- Sweeps dirt from a pool floor toward a suction slot behind it.
- Fits on a rigid core that widens from 48.0 to 50.8 mm diameter over 150.5 mm.
- The core has four keys, 1.2 mm high, widening from 1.8 to 4.6 mm toward the large end. A 56 mm flange stops the sleeve there.
- Datum: the core's axis. The floor lies 47 mm below it; the chassis wall curves round it at a radius of 49 mm.
- Turns at 85 rpm while the robot travels at 0.22 m/s, the lower side moving rearward.
- Must pass over tile joints and small steps without lifting the robot, which weighs 3.6 N under water, most of it at the rear. Two sleeves work side by side at its front.
- Chlorinated water, sun; worn sleeves are changed.
- 60,000 a year.

The robot weighs only 3.6 N in water, so the fins must give way before they lift it. Moulded TPE bends easily if it is soft, and needs no separate bristles. Each sleeve sets about 142 mm of fin on the floor, 19.7 mm long and some 2 mm thick where it bends. Upright, it folds at π²EI/4L²: 2.2 N at 60 Shore A (E about 3.6 MPa), so two sleeves could lift the robot with 4.3 N. At 30 Shore A (about 1.15 MPa) the two push with up to 1.4 N while one fin of each stands on the floor. On a step of 2.5 mm two fins of each touch at once and can push with up to 2.8 N. Order 30 Shore A. As the front carries less than half of the weight, under 1.8 N, the nose may still rise there: a drive over a step must show that it stays down. If it rises, the fins must be made thinner; their push falls with the cube of their thickness.

Sixteen fins reach a radius of 47.7 mm as moulded. Stretching the sleeve over the core pushes them out by about 0.4 mm, to 48.1 mm: 1.1 mm below the floor line and 0.9 mm clear of the chassis. They thin from 2.4 to 1.3 mm. At 85 rpm one fin meets the floor about every 10 mm of travel. Their tips move at 0.43 m/s, faster than the robot, so they wipe rearward.

Slits 1.6 mm wide, every 25 mm, run from a radius of 33 mm to the tip. Each piece of fin can then bend alone over a joint. Neighbouring fins have their slits staggered, so no line is left unswept.

The bore is 0.5 mm smaller in radius than the core and grips it when stretched on. Four grooves take the keys and carry the torque.

CAD program (CadQuery, mm):

```python
"""Brush sleeve. z is the core's axis; the small end lies at z = 3 and the large end at z = 153.5."""

import cadquery as cq

BRUSH_R, SLEEVE_R, FINS, FIN_ROOT, FIN_TIP, SLIT, SLIT_PITCH, SLIT_R = 47.7, 28, 16, 2.4, 1.3, 1.6, 25, 33  # as moulded; on the core the fins reach about 48.1, which is 1.1 below the floor line, and bend on the floor
CORE_L = 156.5
CORE_R0 = 24
CORE_R1 = 25.4
CORE_END = 3


def turned(*corners):
    """A body of revolution about z from its (r, z) corners."""
    return cq.Workplane("XZ").polyline(corners).close().revolve(360, (0, 0, 0), (0, 1, 0))


def core_keys(play):
    bar = lambda r, z, w: cq.Wire.makePolygon(
        [cq.Vector(r - 1, -w, z), cq.Vector(r + 1.2 + play, -w, z), cq.Vector(r + 1.2 + play, w, z), cq.Vector(r - 1, w, z)],
        close=True,
    )
    key = cq.Solid.makeLoft([bar(CORE_R0, CORE_END, 0.9 + play), bar(CORE_R1, CORE_L - CORE_END, 2.3 + play)], True)
    return cq.Workplane(obj=key)


def slit_places(fin):
    """Along a fin; the slits of neighbouring fins are staggered."""
    return [CORE_END + SLIT_PITCH * (n + 1 - fin % 2 / 2) for n in range(5 + fin % 2)]


top = CORE_L - CORE_END
base = cq.Workplane("XY", origin=(0, 0, CORE_END))
sleeve = base.circle(SLEEVE_R).extrude(top - CORE_END)

blade = (
    base.polyline([(SLEEVE_R - 1, -FIN_ROOT / 2), (BRUSH_R, -FIN_TIP / 2), (BRUSH_R, FIN_TIP / 2), (SLEEVE_R - 1, FIN_ROOT / 2)])
    .close()
    .extrude(top - CORE_END)
)
for k in range(FINS):
    slits = cq.Workplane("XY").pushPoints([(SLIT_R + 10, 0, z) for z in slit_places(k)]).box(20, 4, SLIT)
    sleeve = sleeve.union(blade.cut(slits).rotate((0, 0, 0), (0, 0, 1), 360 * k / FINS))

sleeve = sleeve.cut(turned((0, CORE_END), (CORE_R0 - 0.5, CORE_END), (CORE_R1 - 0.5, top), (0, top)))  # stretched over the core
for k in range(4):
    sleeve = sleeve.cut(core_keys(0.1).rotate((0, 0, 0), (0, 0, 1), 90 * k))

result = sleeve
```
